- Holds the upper eye of the tension spring that relieves a saw's hinged bow.
- Bow: cast iron, with a faced seat 32 mm across and an M10 thread 18 mm deep in its middle.
- Spring eye: 3 mm wire, 20 mm inside. Its centre line must stay 64 mm out from the seat.
- Pull: 43 N with the bow raised, 313 N with it lowered, square to the post. The eye swings round the post at every cut.
- It must not work loose in years of use.
- One per saw, 2,000 a year.

The pull has a long lever: 313 N x 64 mm = 20 N m at the seat. If the thread alone took that in bending, its 7.9 mm relief would see over 400 N/mm². So the post needs a broad shoulder, drawn tight.

I turn it from 15.875 mm hexagon bar. The hexagon stays for the first 51 mm, where it serves as shoulder, stiff root and spanner grip in one. Up to 7.7 kN of preload keeps the seat closed under the full pull; the most is needed when a corner of the hexagon faces away from the pull. A torque wrench can miss by a quarter either way, so I tighten to 11 kN, which leaves at least 8.2 kN. That puts some 220 N/mm² in the relief, and 280 N/mm² at the top of the scatter; the cold-drawn bar yields at some 375 N/mm². Threadlocker secures it.

The outer end is 14 mm round, so the eye passes over it. A groove 4 mm wide and 8 mm in diameter at 64 mm holds the wire in place and lets it swing. Free-cutting steel suits a part that is all lathe work.

The model, in OpenSCAD:

```openscad
// Upper spring post.

$fn = 96;

PITCH = 1.5;  // M10
SPRING_Y = -42;

POST_FLATS = 15.875;
POST_D = 14;
POST_NECK = 8;
POST_THREAD_D = 10;
POST_THREAD_L = 14;
HIGH_POST_Y = 22;  // its seat on the bow
length = HIGH_POST_Y - SPRING_Y;

eps = 0.01;

// (radius, z) points of a thread with its chamfer and its relief, from the axis at the tip to the shoulder
function threaded_end(d, tip, shoulder, pitch) =
    let (r = d / 2 - 0.7 * pitch, relief = shoulder - 2 * pitch)
    [[0, tip], [r, tip], [d / 2, tip + 0.7 * pitch], [d / 2, relief], [r, relief], [r, shoulder]];

module hexagon(flats, h) {
    cylinder(d = flats / cos(30), h = h, $fn = 6);
}

module ring(d, bore, h) {
    rotate_extrude()
        translate([bore / 2, 0])
            square([(d - bore) / 2, h]);
}

// M10, with a groove for the spring's eye
module post() {
    r = POST_D / 2;
    difference() {
        rotate_extrude()
            polygon(concat(
                threaded_end(POST_THREAD_D, -POST_THREAD_L, 0, PITCH),
                [[r, 0], [r, length + 6], [r - 1, length + 7], [0, length + 7]]
            ));
        translate([0, 0, length - 2])
            ring(POST_D + 2 * eps, POST_NECK, 4);
    }
    hexagon(POST_FLATS, length - 13);
}

post();
```
